A fixed window in the front of a robot cell. The operator must see the robot through it, and a dropped load must not come out.

- Opening: 605 mm wide, 1,200 mm high. Datum: its lower left corner.
- Steel around it, flush outside: 100 mm wide on the left, right and top, 50 mm below.
- The left upright also carries another window, which needs its left half.
- The rail below also carries a sheet, whose top edge lies 20 mm under the opening.
- M5 threads in the frame: x = -22 and 628; 18, 620 and 1,224 mm up.
- Load: 3 kg thrown at 3 m/s, so 13.5 J.
- Room temperature 10 to 35 °C; wiped with damp cloths.
- 15 a year.

The pane has to be clear and survive a blow. Glass or acrylic could shatter, so I take 5 mm polycarbonate; the 13.5 J blow is still to be tested on a fitted pane. A router cuts the outline and drills the holes from flat sheet.

At 684 x 1,262 mm it laps the frame by 39 mm on the left and 40 mm on the right, 44 mm at the top and 18 mm below. The left lap stays within its half of the shared upright, and the lower edge ends 2 mm above the sheet below.

Polycarbonate grows about 0.053 mm per metre and degree more than steel. From the middle screws to the outer rows is 604 mm, so 15 degrees shift a hole by 0.5 mm. Holes of 6.6 mm round M5 screws allow 0.8 mm each way. The corners are rounded to 3 mm.

The model, in build123d:

```python
"""Right pane, seen from outside, y up. The origin is the middle of its lower edge: 303 mm right of the opening's lower left corner and 18 mm below it."""

from build123d import *

CLEAR = {3: 3.4, 4: 4.5, 5: 5.5, 6: 6.6, 8: 9, 10: 11, 12: 13.5}  # ISO 273 medium


def grid(xs, ys):
    return [(x, y) for x in xs for y in ys]


PANE_T = 5
RIGHT_PANE = (684, 1262)
RIGHT_PANE_HOLES = grid([-325, 325], [36, 638, 1242])


def outline(corners):
    """A sketch through corners (x, y, radius)."""
    with BuildSketch() as sketch:
        Polygon(*[c[:2] for c in corners], align=None)
        for x, y, r in corners:
            if r:
                fillet(sketch.vertices().sort_by_distance((x, y, 0))[0], r)
    return sketch.sketch


def oblong(w, h, r=3, x=0, y=0):
    return [(x - w / 2, y - h / 2, r), (x + w / 2, y - h / 2, r), (x + w / 2, y + h / 2, r), (x - w / 2, y + h / 2, r)]


def plate(corners, t, *holes, windows=()):
    """A flat piece on z = 0; holes: (diameter, places)."""
    with BuildPart() as part:
        with BuildSketch():
            add(outline(corners))
            for window in windows:
                add(outline(window), mode=Mode.SUBTRACT)
            for d, places in holes:
                with Locations(*places):
                    Circle(d / 2, mode=Mode.SUBTRACT)
        extrude(amount=t)
    return part.part


result = plate(oblong(*RIGHT_PANE, y=RIGHT_PANE[1] / 2), PANE_T, (CLEAR[6], RIGHT_PANE_HOLES))
```
